A fume duct runs beside the table of a plate cutter and ends at the machine's rear. There the site's own duct to the filter is joined on, and taken off again for cleaning. Please design the end of our duct that makes this joint. Our duct is rectangular, 254 mm wide and 230 mm high outside, folded and welded from 2 mm steel. Its underside is 50 mm above the floor, and a bed stands 100 mm from one side. The table stands 4 mm from the other side and ends 10 mm short of the duct's end. The site's duct will be made to your pattern. Suction is 20 mbar; the air carries hot dust at nearly 30 m/s, so nothing should stand in the stream. We make 40 machines a year, with one outlet each.

A joint that comes apart wants a flat flange with screws. Folding one out of the duct's own 2 mm sheet would leave open corners and a soft face, so I weld on a separate frame, laser-cut from 5 mm S235 in one piece.

The opening is 250 x 226 mm, the inside of the duct, so no edge catches dust. The rim stands 25 mm beyond the duct all round: 304 x 280 mm outside. That leaves 25 mm to the floor and 75 mm to the bed. On the other side the rim reaches 21 mm past the table's flank, but it sits on the duct's very end and so stays 10 mm behind the table.

Suction draws the two flanges together, but with only 2,000 Pa x 0.0565 m² = 113 N, so the screws serve to press a seal. Six holes tapped M8 lie in two rows of three, above and below the duct, 139.5 mm apart in a row and 255 mm between rows. Each thread has 8.5 mm of metal to the duct and to the outer edge.

Plain holes would need nuts behind the frame, which can hardly be held there: the lower three lie under the duct, 37.5 mm above the floor, and the upper one at the table sits in the 10 mm gap. So the frame's holes are cut 6.8 mm and tapped, and the site's flange gets 9 mm holes in the same places. The 5 mm plate holds four turns of thread, enough to press a seal. The screws go in from the site's side and may stand out at most 8 mm behind the frame.

The part in FreeCAD (millimetres):

```python
"""Duct outlet, drawn lying on its joint face: from the middle of the opening, x runs across the duct and y up it. The duct is welded on at z = 5."""

import FreeCAD as App
import Part
from FreeCAD import Vector

SHEET = 2  # the duct's sheet; its inside bend radius is the same
M8_CORE = 6.8  # tapped M8 after cutting; the site's flange has the 9 mm clearance holes
DUCT = (254, 230)
DUCT_FLANGE = 25
DUCT_FLANGE_T = 5


def grid(dx, dy, nx, ny):
    return [((i - (nx - 1) / 2) * dx, (j - (ny - 1) / 2) * dy) for i in range(nx) for j in range(ny)]


def rounded_plate(width, height, radius, thickness):
    plate = Part.makeBox(width, height, thickness, Vector(-width / 2, -height / 2, 0))
    corners = [e for e in plate.Edges if e.BoundBox.ZLength > thickness / 2]
    return plate.makeFillet(radius, corners)


width, height = DUCT
frame = rounded_plate(width + 2 * DUCT_FLANGE, height + 2 * DUCT_FLANGE, 5, DUCT_FLANGE_T)
frame = frame.cut(rounded_plate(width - 2 * SHEET, height - 2 * SHEET, SHEET, DUCT_FLANGE_T))
for x, y in grid((width + DUCT_FLANGE) / 2, height + DUCT_FLANGE, 3, 2):
    frame = frame.cut(Part.makeCylinder(M8_CORE / 2, DUCT_FLANGE_T, Vector(x, y, 0)))

result = frame
Part.show(result)
```
